- Side wall of a small tracked robot; carries five free wheels, a gearmotor and one edge of the deck. Datum: x rearward, z up from the floor, y outboard from the centre plane.
- M6 wheel axles at (x, z): −97, 24; −10, 24; 71.5, 24; −125.5, 58. A fifth, at x 9, must be settable from z 68 to 94.5.
- Gearmotor against the inner face, y 69: shaft at 106.5, 59.5; boss 7 mm; two M3 threads 17 mm apart, level.
- Cross plates, also at y 69, M3 screws: −78, 85; −48, 85; −113.3, 66.8; −104.8, 75.3; 140.9, 58.6; 139.2, 70.5.
- Deck underside at z 121; M3 screws at x −18 and 110, y 60.
- Track's inner edge runs at y 76. Stay 12 mm off the floor.
- Worst load from the floor on a low wheel: 35 N upward, 28.5 mm outboard of the inner face, and 32 N sideways at the floor.
- Dry rooms; light weight matters; 3,000 a year.

The wheels overhang, so the wall is bent as well as loaded upward. From the outer face, 35 N × 26.5 mm and 32 N × 24 mm add up to 1.7 N m. Even if only 20 mm of width carries it, 2 mm sheet sees 1,700 / (20 × 2² / 6) = 128 MPa, still within 5052-H32.

The plate is laser cut, bent once and powder coated. The bend turns the top edge inward as a flange for the deck to lie on. Two 22 mm long tabs widen it where the deck screws are.

Along the bottom, the outline wraps each of the three low axles in a lobe of 7.5 mm radius and rises between them, so its lowest point is 16.5 mm off the floor. The fifth axle gets an upright slot 6.4 mm wide. Three windows take out weight. The motor's boss sits in a 7.5 mm hole. A second pair of motor holes and four more M3 holes are spare.

The part in CadQuery (millimetres):

```python
"""Right side plate."""

from math import asin, atan2, cos, dist, radians, sin
import cadquery as cq

SHEET = 2
BEND_R = 2
BEND_OUT = BEND_R + SHEET
M3_HOLE = 3.4
M6_HOLE = 6.4
FRAME_IN = 69  # half the room between the side plates
FRAME_OUT = FRAME_IN + SHEET
FLANGE_SCREW_DEPTH = 7
ROAD_Z = 24
ROAD_WHEELS = [(-97, ROAD_Z), (-10, ROAD_Z), (71.5, ROAD_Z)]
IDLER = (-125.5, 58)
ROLLER_X = 9
SPROCKET = (106.5, 59.5)
DECK_Z = 121  # underside
DECK_SCREWS = [(x, y) for x in (-18, 110) for y in (-60, 60)]
SIDE_TOP_X = (-30, 120)
SIDE_BEND_Z = DECK_Z - BEND_OUT
SPUR_HOLE = (118, 112)
LOBE_R = 7.5
SIDE_OUTLINE = [  # an axle stands for the lobe round it
    (SIDE_TOP_X[0], SIDE_BEND_Z, 0), (-18, 111, 4), (-46, 92, 3), (-100, 92, 2), (-122, 70, 3), (-135, 65, 5), (-135, 56, 5),
    ROAD_WHEELS[0], (-86.5, 25.5, 6), (-69, 32, 10), (-37, 32, 10), (-20.5, 25.5, 6), ROAD_WHEELS[1], (0.5, 25.5, 6), (14, 32, 10), (37, 32, 10),
    (61.5, 24, 6), ROAD_WHEELS[2], (150, 49.5, 3), (145.5, 83.5, 3), (116.5, 92.5, 0), (88, 101, 3.5), (91, 107.5, 4), (123, 107.5, 4), (123, 114, 2),
    (SIDE_TOP_X[1], SIDE_BEND_Z, 0),
]
SIDE_WINDOWS = [
    [(-61, 72.5, 5), (-1, 72.5, 3), (1, 56.5, 3), (-56, 56.5, 4)],
    [(17, 72.5, 3), (57, 72.5, 3), (62, 56.5, 3), (19, 56.5, 3)],
    [(-27, 99.5, 2), (-12, 110.5, 2), (17, 110.5, 1.5), (-8, 96, 3), (-27, 94.5, 1.5)],
]
SPARE_HOLES = [SPUR_HOLE, (10.5, 45.5), (-75, 47), (-94.5, 47)]
ROLLER_SLOT_Z = (68, 94.5)
LIP_Y = 63  # inner edge of the top flange
TAB_Y = 50
TAB_LENGTH = 22
TAB_R = 1.5
BOSS_HOLE = 7.5
FRONT_Z = 92  # top face
FRONT_SCREWS = [(x, FRONT_Z - FLANGE_SCREW_DEPTH) for x in (-78, -48)]
NOSE_AT, NOSE_SLOPE = (-114, 76), 45
REAR_AT, REAR_SLOPE = (147, 65.5), 82
END_SCREW_X = 6
MOTOR_SCREW_R = 8.5


def rounded(corners):
    """A face through corners (x, y, radius)."""
    points = [c[:2] for c in corners]
    face = cq.Sketch().polygon(points + points[:1])
    for x, y, r in corners:
        if r:
            face = face.vertices(cq.selectors.NearestToPointSelector((x, y, 0))).fillet(r).reset()
    return face


def bend(x_from, x_to, y, z):
    """A quarter bend along x between a level sheet with its top at z and an upright one with its outer face at y."""
    cy, cz = y - BEND_OUT, z - BEND_OUT
    half = radians(45)
    return (
        cq.Workplane("YZ", origin=(x_from, 0, 0))
        .moveTo(cy, z)
        .threePointArc((cy + BEND_OUT * cos(half), cz + BEND_OUT * sin(half)), (y, cz))
        .lineTo(y - SHEET, cz)
        .threePointArc((cy + BEND_R * cos(half), cz + BEND_R * sin(half)), (cy, z - SHEET))
        .close()
        .extrude(x_to - x_from)
    )


def on_plate(at, slope, facing):
    """The frame of the nose plate (facing -1) or the rear plate (facing 1)."""
    up = radians(slope)
    return cq.Plane(origin=(at[0], 0, at[1]), xDir=(-facing * cos(up), 0, sin(up)), normal=(facing * sin(up), 0, cos(up)))


NOSE = on_plate(NOSE_AT, NOSE_SLOPE, -1)
REAR = on_plate(REAR_AT, REAR_SLOPE, 1)
END_SCREWS = [(x, -FLANGE_SCREW_DEPTH) for x in (-END_SCREW_X, END_SCREW_X)]
FRAME_SCREWS = FRONT_SCREWS + [(p.x, p.z) for plate in (NOSE, REAR) for p in [plate.toWorldCoords((x, 0, z)) for x, z in END_SCREWS]]


def lobe(before, axle, after):
    """The corner of an outline whose rounding is centred on an axle."""
    way_in = atan2(axle[1] - before[1], axle[0] - before[0]) - asin(LOBE_R / dist(before[:2], axle))
    way_out = atan2(after[1] - axle[1], after[0] - axle[0]) + asin(LOBE_R / dist(after[:2], axle))
    mean, reach = (way_in + way_out) / 2, LOBE_R / cos((way_out - way_in) / 2)
    return axle[0] + reach * sin(mean), axle[1] - reach * cos(mean), LOBE_R


def side_web():
    """The upright face of a side plate, drawn in (x, z)."""
    outline = [lobe(*SIDE_OUTLINE[k - 1:k + 2]) if corner in ROAD_WHEELS else corner for k, corner in enumerate(SIDE_OUTLINE)]
    web = cq.Workplane("XZ", origin=(0, FRAME_OUT, 0)).placeSketch(rounded(outline)).extrude(SHEET)
    for window in SIDE_WINDOWS:
        web = web.cut(cq.Workplane("XZ", origin=(0, FRAME_OUT, 0)).placeSketch(rounded(window)).extrude(SHEET))
    return (
        web.pushPoints([(ROLLER_X, sum(ROLLER_SLOT_Z) / 2)])
        .slot2D(ROLLER_SLOT_Z[1] - ROLLER_SLOT_Z[0] + M6_HOLE, M6_HOLE, 90)
        .cutBlind(SHEET)
        .pushPoints(ROAD_WHEELS + [IDLER])
        .circle(M6_HOLE / 2)
        .cutBlind(SHEET)
        .pushPoints(FRAME_SCREWS + SPARE_HOLES)
        .circle(M3_HOLE / 2)
        .cutBlind(SHEET)
        .pushPoints([SPROCKET])
        .circle(BOSS_HOLE / 2)
        .cutBlind(SHEET)
        .center(*SPROCKET)
        .polarArray(MOTOR_SCREW_R, 0, 360, 4)
        .circle(M3_HOLE / 2)
        .cutBlind(SHEET)
    )


def side_flange():
    """The top flange of the right side plate with its two deck tabs, drawn in (x, y)."""
    (front, rear), root = SIDE_TOP_X, FRAME_OUT - BEND_OUT
    outline = [(front, root, 0), (front, TAB_Y, TAB_R), (front + TAB_LENGTH, TAB_Y, TAB_R), (front + TAB_LENGTH, LIP_Y, TAB_R),
               (rear - TAB_LENGTH, LIP_Y, TAB_R), (rear - TAB_LENGTH, TAB_Y, TAB_R), (rear, TAB_Y, TAB_R), (rear, root, 0)]
    return (
        cq.Workplane("XY", origin=(0, 0, DECK_Z))
        .placeSketch(rounded(outline))
        .extrude(-SHEET)
        .pushPoints([(x, y) for x, y in DECK_SCREWS if y > 0])
        .circle(M3_HOLE / 2)
        .cutBlind(-SHEET)
    )


result = side_web().union(bend(*SIDE_TOP_X, FRAME_OUT, DECK_Z)).union(side_flange())
```
